- Core of half a scrubbing brush under a pool cleaner. It turns a soft sleeve that must not slip, at up to 120 rpm.
- Datum: the machine's centre plane, distances outward along the axis.
- Sleeve and soft ring: pushed on from the outer end, over 3 to 152 mm. Sleeve outside 50 mm; its bore will follow this part.
- Drive: an acetal hexagon, 13 mm across flats at 153 mm, narrowing 0.6° a side to its end at 133 mm.
- An 8 mm rod runs right through. A plug sits in the inner end at 3 mm and rides on it; eight 6 mm holes on a 27 mm circle pierce the plug and let water through.
- The side frame begins at 154 mm.
- Torque: 3 N m if the brush jams.
- The machine weighs only 3.4 N under water, so trapped air matters.
- 120,000 needed yearly.

A round core would rely on friction to turn the sleeve. This one is eight-sided, 42 mm across flats at the inner end and about 39 mm at the outer. The taper lets the sleeve slide on easily and tighten at the end of its travel. It also frees the part from the mould.

PP is light, cheap and little affected by chlorine at pool strength. Walls are about 2.2 mm.

A 2.5 mm web at 130 mm carries a boss with the hexagonal socket, 0.05 mm tight. Eight 6 mm holes pierce the web, like those in the plug. With both ends shut, each tube could hold about 0.14 litres of air, and four would lift more than the machine weighs in water. At the circle of holes, 3 N m gives about 2.4 MPa of shear, so the web can spare the material. The rod passes through a 9 mm hole.

The model, in CadQuery:

```python
"""Brush tube."""

import math
import cadquery as cq

WALL = 2.5
DRAFT = 1.0
LOW_DRAFT = 0.6  # on fits, teeth and long sleeves
ROD_D = 8.0
HEX_AF = 13.0
TUBE_AF, TUBE_WALL, TUBE_START, TUBE_WEB, TUBE_END = 42.0, 2.2, 3.0, 130.0, 153.0
FLOOD_HOLES, FLOOD_D, FLOOD_R = 8, 6.0, 13.5  # through the web; the plug at the inner end has the same, so that the tube holds no air


def slope(degrees):
    return math.tan(math.radians(degrees))


def regular(sides, across_flats, r, z, inset=0.0):
    """A regular polygon with rounded corners and flats on +-x, at height z, with all edges moved in by inset."""
    corner = (across_flats / 2 - inset) / math.cos(math.pi / sides)
    angles = [(k + 0.5) * math.tau / sides for k in range(sides)]
    points = [(corner * math.cos(a), corner * math.sin(a)) for a in angles]
    sketch = cq.Sketch().polygon(points + points[:1]).vertices().fillet(max(r - inset, 0.3)).reset()
    return sketch.moved(cq.Location(cq.Vector(0, 0, z)))


def tube_plan(z, inset=0.0):
    """The brush tube's eight-sided outside, which keys the brush and narrows outward."""
    return regular(8, TUBE_AF, 4, z, inset + (z - TUBE_START) * slope(0.55))


def loft(low, high):
    return cq.Workplane("XY").placeSketch(low, high).loft(ruled=True)


inside = loft(tube_plan(TUBE_START, TUBE_WALL), tube_plan(TUBE_WEB, TUBE_WALL))
outer_end = loft(tube_plan(TUBE_WEB + WALL, TUBE_WALL + 0.3), tube_plan(TUBE_END, TUBE_WALL - 0.3))
boss = (
    cq.Workplane("XY", origin=(0, 0, TUBE_WEB + 1))
    .circle((HEX_AF + 6.5) / 2)
    .extrude(TUBE_END - TUBE_WEB - 1, taper=DRAFT)
)
hex_depth = TUBE_END - TUBE_WEB - WALL
hex_socket = loft(
    regular(6, HEX_AF, 1, TUBE_WEB + WALL, 0.025 + hex_depth * slope(LOW_DRAFT)),
    regular(6, HEX_AF, 1, TUBE_END, 0.025),
)
web = cq.Workplane("XY", origin=(0, 0, TUBE_WEB))
rod_hole = web.circle((ROD_D + 1) / 2).extrude(WALL)
flood_holes = (
    web.polarArray(FLOOD_R, 180 / FLOOD_HOLES, 360, FLOOD_HOLES)
    .circle(FLOOD_D / 2)
    .extrude(WALL)
)

result = (
    loft(tube_plan(TUBE_START), tube_plan(TUBE_END))
    .cut(inside)
    .cut(outer_end)
    .union(boss)
    .cut(hex_socket)
    .cut(rod_hole)
    .cut(flood_holes)
)
```
